This sleeve passes the push of an adjusting nut to a set of disc springs in an overload clutch. It also limits how far the nut can be tightened. Heights are from the hub shoulder that stops it, with the sleeve resting there.

- Slides over an M55 thread. The shoulder is 56.9 mm across.
- The springs, bore 58, must be centred by it and bear on it with their inner edge at 3.3. They tilt up to 9° either way and must touch only at that edge.
- A flat lock washer presses on it at 12.4.
- The tip of a locking screw comes 1.4 mm below the washer, no nearer the axis than 33.5 mm.
- Thrust up to 2,700 N, with the springs' edges rocking at each release.
- 1,500 a year.

A plain sleeve with one step is quickest turned from C45 tube. It is hardened to 50 HRC because the discs' inner edges rock on it under load.

The 55.2 mm bore slides over the thread. The 57.4 mm pilot centres the springs with 0.3 mm play a side, and its end is the stop. That leaves a pilot wall of 1.1 mm and only a narrow ring of contact on the shoulder, enough for a stop that is seldom reached.

Above the pilot the nose slopes away from the springs at 12°, so discs tilted by 9° still bear on their inner edge. The body is 64 mm across, which leaves 1.5 mm to the locking screw and a broad flat face for the washer. That face is turned parallel to the pilot's end so the push stays even.

The model, in CadQuery:

```python
"""Spacer."""

import math
import cadquery as cq

BREAK = 0.3  # chamfer of the body's edges
SPRING_BORE = 58
FALL = math.tan(math.radians(12))  # slope of the nose: disc springs turned inside out by 9 degrees still bear on their inner edge
SPACER_D, SPACER_BORE, SPACER_H, PILOT_D, PILOT_H, PILOT_EDGE = 64, 55.2, 12.4, 57.4, 3.3, 0.2
NOSE_IN, NOSE_OUT = (PILOT_H + FALL * (d - SPRING_BORE) / 2 for d in (PILOT_D, SPACER_D))  # the cone on the springs


def half_section(*corners):
    """The outline of a turned piece, from corners given as (diameter, height)."""
    return cq.Workplane("XZ").polyline([(d / 2, z) for d, z in corners]).close()


def rims(piece, *places):
    """The circular edges at the given (diameter, height)."""
    return piece.edges("%CIRCLE").filter(
        lambda e: any(math.dist((2 * e.radius(), e.Center().z), place) < 1e-3 for place in places)
    )


spacer = half_section(
    (SPACER_BORE, 0), (PILOT_D, 0), (PILOT_D, NOSE_IN), (SPACER_D, NOSE_OUT), (SPACER_D, SPACER_H), (SPACER_BORE, SPACER_H)
).revolve(360, (0, 0, 0), (0, 1, 0))
spacer = rims(spacer, (SPACER_D, NOSE_OUT), (SPACER_D, SPACER_H), (SPACER_BORE, SPACER_H)).chamfer(BREAK)
spacer = rims(spacer, (SPACER_BORE, 0), (PILOT_D, 0)).chamfer(PILOT_EDGE)
spacer = rims(spacer, (PILOT_D, NOSE_IN)).fillet(PILOT_EDGE)

result = spacer
```
